This part hangs the drone's load cell, and the hook under it, from a pivot. Take the pivot pin's axis as datum.

The pin is 8 mm across and sits in a fork with a 14 mm slot. The slot's roof is 13.5 mm above the pin; the fork's cheeks end 10 mm below it and are 43.4 mm wide. Around the fork is a channel, 44 mm between its walls, whose lower edges lie 9.5 mm below the pin. The part swings 30 degrees each way about the pin, towards those walls. At the same time the fork can tilt 30 degrees along the channel, about an axis 22 mm above the pin.

Below hangs a pot 96 mm across. Its lid is 6 mm thick where it is held, with a 12.5 mm hole, and must be clamped between this part and the load cell, which has an M12 thread 18 mm deep. The pot must clear the channel at full swing.

The pull is 1.25 kN, half as much again as the rated load. Rain and grit get in. 400 a year.

Swing decides the diameter. With part and fork both at 30 degrees, the channel's edge comes within 11.4 mm of the part's axis, so a 22 mm bar just passes, with 0.4 mm to spare. The top is bevelled and stays within 12.1 mm of the pin, under the slot's roof at 13.5.

It is turned from 303 stainless bar, which machines freely and needs no paint where it rubs. Two flats, 13.7 mm apart, fit the slot. They run 22 mm down, below where the cheeks come at full swing. An 8.05 mm hole is reamed for the pin.

The lower end spreads into a flange 44 mm across, 80 mm below the pin. With both at full swing the pot's rim stays at least 15 mm under the channel. An M12 end, 20 mm long, passes the lid and enters the cell by 14 mm, so tightening it clamps the lid.

The weakest section is the 9.4 mm relief above the thread: 1,250 N / 69 mm² = 18 MPa.

CAD program (CadQuery, mm):

```python
"""Stem."""

import cadquery as cq

PITCH_Z = 404
CROSS_SLOT = 14
PITCH_BOLT = 8
STEM_D, STEM_FLANGE_D = 22, 44
POT_TOP = 324
SIDES = (-1, 1)


STEM_FLAT, STEM_NECK, STEM_STUD = CROSS_SLOT - 0.3, 22, 20
STEM_SEAT = POT_TOP - PITCH_Z
STEM_PROFILE = [(0, 8), (STEM_D / 2 - 3, 8), (STEM_D / 2, 5), (STEM_D / 2, STEM_SEAT + 14), (STEM_FLANGE_D / 2, STEM_SEAT + 4), (STEM_FLANGE_D / 2, STEM_SEAT),
                (4.7, STEM_SEAT), (4.7, STEM_SEAT - 4), (6, STEM_SEAT - 4), (6, STEM_SEAT - STEM_STUD + 1.2), (4.8, STEM_SEAT - STEM_STUD), (0, STEM_SEAT - STEM_STUD)]

stem = cq.Workplane("XZ").polyline(STEM_PROFILE).close().revolve(360, (0, 0), (0, 1))

flats = (
    cq.Workplane("XY", origin=(0, 0, -STEM_NECK))
    .pushPoints([(s * (STEM_FLAT / 2 + STEM_D) / 2, 0) for s in SIDES])
    .rect(STEM_D - STEM_FLAT / 2, 2 * STEM_D)
    .extrude(STEM_NECK + 10)
)
bore = cq.Workplane("YZ").circle((PITCH_BOLT + 0.05) / 2).extrude(STEM_FLAT, both=True)

result = stem.cut(flats).cut(bore)
```
